One piece joins a sample tube to a flow cell: it holds the sampling probe, guides the tube and seals the cell from below. The user changes it by hand or with a spanner. 600 a year.

Datum: top face of the optical plate, z = 0, on the probe's axis.

- Plate: 9.5 thick, threaded M12 x 1. It sets the body's height from below.
- Cell, above: bore 10 mm up to z = 8.5 and 9.8 up to z = 12.3, then a 60 degree cone to a capillary. Sheath enters from one side at z = 8 and must flow all round.
- O-ring: EPDM, 7 x 1.5, centred at z = 3.
- Probe: steel, 1.6 mm, passing through to z = 14. Its sleeve, 4 mm, ends at z = -3.5 and runs down.
- Tube: 12 x 75, pushed up by hand, rim at z = -21.5.
- Deck hole, 30 mm, from z = -24.5 to -31.

Wetted by samples, detergent and dilute bleach; no glue may be wetted. Pressure up to 50 kPa.

Nearly everything here is round and on one axis, so the body is turned from PEEK, which stands bleach and holds a thread.

The nose is 9.9 mm in the cell's 10 mm bore, and so centres the cell. Its O-ring groove is 7.6 across: a 1.5 cord in a 1.2 gap, squeezed 20%. Above the seal the nose narrows to 3 mm. At the sheath inlet that leaves a ring 1.8 wide for the liquid to spread.

Below the M12 thread, with its relief, a 25 mm collar stops on the plate's underside and fixes the depth. It passes the deck 2.5 clear.

The probe is pressed into a 1.55 bore, 0.05 under its size, so nothing wetted is glued. The sleeve gets a 4.1 bore and is bonded on the dry side.

The tube's bore is 12.8, with a 20 mm funnel that finds the rim, and ends 2 mm above it. Six flats, 22 across, serve fingers or a spanner.

CAD program (FreeCAD, mm):

```python
"""Probe body."""

import math
import FreeCAD as App
import Part
from FreeCAD import Vector

PLATE_T = 9.5
SLEEVE_D = 4
NOSE_D = 9.9
RING_Z = 3
GROOVE_D = 7.6
GROOVE_W = 2
NOSE_Z = 10.5
CONE = math.cos(math.radians(30))
COLLAR_D, COLLAR_Z, COLLAR_BORE, COLLAR_DEEP, THROAT_DEEP, RELIEF_D = 25, -47.5, 12.8, 28, 44, 10.4  # takes a 12 x 75 tube
FUNNEL_D, FLATS, FLATS_L, PROBE_SEAT = 20, 22, 15, 1.55
NOSE = [(1.5, NOSE_Z), (NOSE_D / 2, 5.5), (NOSE_D / 2, -0.5), (6, -1.5), (6, -PLATE_T), (COLLAR_D / 2, -PLATE_T)]  # cone, seal, M12 x 1


def rod(d, z0, z1):
    return Part.makeCylinder(d / 2, z1 - z0, Vector(0, 0, z0))


def turned(*profile):
    points = [Vector(x, 0, z) for x, z in profile]
    face = Part.Face(Part.makePolygon(points + points[:1]))
    return face.revolve(Vector(0, 0, 0), Vector(0, 0, 1), 360)


def drilled(d, z, deep):
    """A blind hole that ends in the drill's point."""
    return turned((0, z), (d / 2, z), (d / 2, z + deep), (0, z + deep + 0.3 * d))


def make_ring(d, bore, z0, z1):
    return rod(d, z0, z1).cut(rod(bore, z0, z1))


body = turned((0, NOSE_Z), *NOSE, (COLLAR_D / 2, COLLAR_Z), (0, COLLAR_Z))
for d, z in ((GROOVE_D, RING_Z - GROOVE_W / 2), (RELIEF_D, -PLATE_T)):  # O-ring groove, thread relief
    body = body.cut(make_ring(COLLAR_D, d, z, z + GROOVE_W))

body = body.cut(rod(COLLAR_BORE, COLLAR_Z, COLLAR_Z + COLLAR_DEEP))
body = body.cut(Part.makeCone(FUNNEL_D / 2, 0, FUNNEL_D * CONE, Vector(0, 0, COLLAR_Z)))  # finds the tube's rim
body = body.cut(drilled(SLEEVE_D + 0.1, COLLAR_Z, THROAT_DEEP))
body = body.cut(rod(PROBE_SEAT, COLLAR_Z, NOSE_Z))  # the probe is pressed in, so that no glue is wetted

flat = Part.makeBox(3, FLATS, FLATS_L, Vector(FLATS / 2, -FLATS / 2, COLLAR_Z))
for i in range(6):  # for fingers or a spanner
    body = body.cut(flat.rotated(Vector(0, 0, 0), Vector(0, 0, 1), 60 * i))

result = body.removeSplitter()
Part.show(result)
```
